We need a fixed guard over the spinning lidar on top of a floor robot. Heights are from the floor, radii from the lidar's axis.

- The lidar drum has a radius of 35 mm and ends at 79.6 mm. Its beams leave and return between 67.7 and 75.8 mm, all round. Hide as little of the circle as you can.
- The guard comes up from below through a round hole of 41.5 mm radius in the robot's deck.
- The deck offers four flat seats, facing down at 57.3 mm. They lie on a radius of 47.5 mm, at 45 degrees to straight ahead. Each has a 2.5 mm hole, through which a 2.2 mm screw reaches 7.5 mm below the seat.
- An aluminium disc, 73 mm across and 0.5 mm thick, is bonded on top, with its upper face at 83 mm.

The robot may drive it against a sofa frame with 30 N. We build 100,000 a year.

The guard has to be nearly all window and still take 30 N sideways. It is moulded in PC-ABS, as a cap with a 2.2 mm wall.

Four openings run from 67 to 76.5 mm, just beyond the beams. The posts between them cover 7.5 degrees each, or 30 degrees of the circle. Laser and camera look out side by side, and a post stops each at a different heading, so about 60 degrees of the view are lost. A post is 5 mm wide and 9.5 mm high; sharing 30 N, it bends with 7.5 × 4.75 = 36 N mm, or about 9 MPa.

Four openings also suit the tool: one slide forms each. The wall leans inward toward the top for draft. It stays 3.3 mm clear of the drum, and the roof 0.9 mm.

Four ears reach out under the deck's seats, in line with the posts. A boss hangs 6 mm below each ear and gives the screw its full length of thread. The disc lies in a recess as deep as itself, with 0.3 mm of room round its edge.

The part in CadQuery (millimetres):

```python
"""Turret guard."""

from math import radians, tan
import cadquery as cq

DRAFT = 1
BORE_DRAFT = 0.6
THIN = 2
SMALL_COVE = 0.6  # radius of inside corners where a neighbour lies close
SMALL_PILOT = 1.8
SMALL_BOSS = 5
HEIGHT = 83
TURRET_R, TURRET_FOOT, TURRET_WALL = 40.5, 55.3, 2.2
OPENING_Z, OPENING_TOP, POST_ANGLE = 67, 76.5, 7.5
DISC_D, DISC_T = 73, 0.5
GUARD_SCREW_R, GUARD_EAR_Z = 47.5, 57.3


def post(d, z0, z1, draft):
    """A round post or bore on the screw's axis, d across at z0, that narrows toward z1 by the draft."""
    height = abs(z1 - z0)
    cone = cq.Solid.makeCone(
        d / 2,
        d / 2 - height * tan(radians(draft)),
        height,
        cq.Vector(GUARD_SCREW_R, 0, z0),
        cq.Vector(0, 0, z1 - z0),
    )
    return cq.Workplane(obj=cone)


def pilot(d, mouth, end):
    """Cored hole for a thread-forming screw."""
    return post(d + 0.05, mouth, end, BORE_DRAFT)


def turned(profile):
    """The profile (radius, height) revolved about the z axis; a third number rounds that corner."""
    points = [(p[0], p[1]) for p in profile]
    section = cq.Sketch().polygon(points + points[:1])
    for r, z, corner in (p for p in profile if len(p) == 3):
        section = section.reset().vertices(cq.NearestToPointSelector((r, z, 0))).fillet(corner)
    return cq.Workplane("XZ").placeSketch(section.reset()).revolve(360, (0, 0, 0), (0, 1, 0))


def turret_opening(outer=TURRET_R + 2):
    """A curved band about the z axis, with round corners, centred on +x."""
    inner, span = TURRET_R - 4, 90 - POST_ANGLE
    return (
        cq.Workplane("XZ")
        .moveTo((inner + outer) / 2, (OPENING_Z + OPENING_TOP) / 2)
        .rect(outer - inner, OPENING_TOP - OPENING_Z)
        .revolve(span, (0, 0, 0), (0, 1, 0))
        .edges("%LINE and (not |Z)")
        .fillet(1.5)
        .rotate((0, 0, 0), (0, 0, 1), -span / 2)
    )


def screw_ear():
    """An ear on +x with its boss below and the pilot hole through both."""
    x0, x1, foot = TURRET_R - 1, GUARD_SCREW_R + 3.5, TURRET_FOOT
    return (
        cq.Workplane("XY", origin=((x0 + x1) / 2, 0, foot))
        .rect(x1 - x0, 7)
        .extrude(GUARD_EAR_Z - foot)
        .edges("|Z")
        .fillet(0.6)
        .union(post(SMALL_BOSS, foot, foot - 6, DRAFT))
        .edges(cq.NearestToPointSelector((GUARD_SCREW_R, 0, foot)))
        .fillet(SMALL_COVE)
        # their core pins meet at the parting
        .cut(pilot(SMALL_PILOT, GUARD_EAR_Z, foot))
        .cut(pilot(SMALL_PILOT, foot - 6, foot))
    )


def make_turret_guard():
    inner, roof, foot = TURRET_R - TURRET_WALL, HEIGHT - DISC_T - THIN, TURRET_FOOT
    guard = turned([
        (0, roof),
        (inner, roof, TURRET_WALL),
        (inner + 0.45, foot),
        (TURRET_R + 0.45, foot),
        (TURRET_R, HEIGHT - 2.4, 1),
        (TURRET_R - 2.2, HEIGHT, 1),
        (DISC_D / 2 + 0.3, HEIGHT),
        (DISC_D / 2 + 0.3, HEIGHT - DISC_T, 0.25),
        (0, HEIGHT - DISC_T),
    ])

    opening, ear = turret_opening(), screw_ear()
    for k in range(4):
        guard = guard.cut(opening.rotate((0, 0, 0), (0, 0, 1), 90 * k))
    for k in range(4):
        guard = guard.union(ear.rotate((0, 0, 0), (0, 0, 1), 45 + 90 * k))

    # coves where the tops of the ears meet the wall
    return (
        guard.edges("%CIRCLE")
        .filter(
            lambda e: e.radius() > TURRET_R
            and abs(e.startPoint().z - GUARD_EAR_Z) < 1e-4
            and abs(e.endPoint().z - GUARD_EAR_Z) < 1e-4
        )
        .fillet(SMALL_COVE)
    )


result = make_turret_guard()
```
